Eight contact springs in a network socket need their roots held firmly against a circuit board. Design the piece that does it. Take the board's front face and the cable's axis as datum. The springs are 0.4 mm strip at 1.02 mm pitch, centred on the axis, alternately 2.2 above and 0.1 below it; the leftmost, seen from the front, is above. From the board to 1 mm out, each has a tang 1.0 wide with barbs 1.18 across; beyond that it is 1.6 wide. The springs are pushed in from the front, and their tails are soldered in the board with this piece in place.

Each spring is loaded with up to 2 N, 9.4 mm from its root, for years at up to 60 °C. The housing's seat is 10.7 wide, 9.1 high and 1.7 mm deep, centred on the axis. The material must be UL94 V-0, and we need 1,000,000 a year.

A spring's load puts 2 x 9.4 = 19 N mm on its root, and a plug may stay in for years. A plastic that creeps would let the contact force fade. I use PBT with 30% glass, V-0, which holds its shape under that load and tolerates soldering beside it.

The piece is a plain plate, 10.6 x 9 x 1.6 mm, with 0.05 mm of play a side in its seat. Each slot is 0.38 mm high, 0.02 tight on the strip, so the spring can't rock.

The slot is stepped. Next to the board it is 1.1 mm wide, and the barbs bite 0.04 a side. The front 0.6 mm is 1.7 wide, and the spring's shoulder stops on the step, which sets its depth. Neighbouring slots in a row keep a 0.34 mm wall between them.

All the steps open along one direction, so blades on the mould's core form them without slides.

CAD program (CadQuery, mm):

```python
"""Carrier. A plate with a tight, stepped slot for each contact; y = 0 lies on the board."""

import cadquery as cq

EDGE_R = 0.25
SLIP = 0.1
GRIP = 0.04  # how far a barb presses in; the slot is half as much tight on the strip
PINS, PITCH = 8, 1.02
BOARD_Y = 19
CARRIER_W, CARRIER_H, CARRIER_T = 10.6, 9, 1.6
CONTACT_T = 0.4
ROW_Z = (2.2, -0.1)
ROOT_W = 1.6
TANG_Y = 18
TANG_W = 1.1
CONTACT_AT = [((n - (PINS - 1) / 2) * PITCH, ROW_Z[n % 2]) for n in range(PINS)]


def forward(y):
    """The plane square to the cable at y, facing the port."""
    return cq.Workplane("XZ", origin=(0, y, 0))


carrier = forward(0).rect(CARRIER_W, CARRIER_H).extrude(CARRIER_T).edges("|Y").fillet(EDGE_R)
for y, width in ((0, TANG_W), (TANG_Y - BOARD_Y, ROOT_W + SLIP)):
    slots = (
        forward(y)
        .pushPoints(CONTACT_AT)
        .rect(width, CONTACT_T - GRIP / 2)
        .extrude(CARRIER_T)
    )
    carrier = carrier.cut(slots)

result = carrier
```
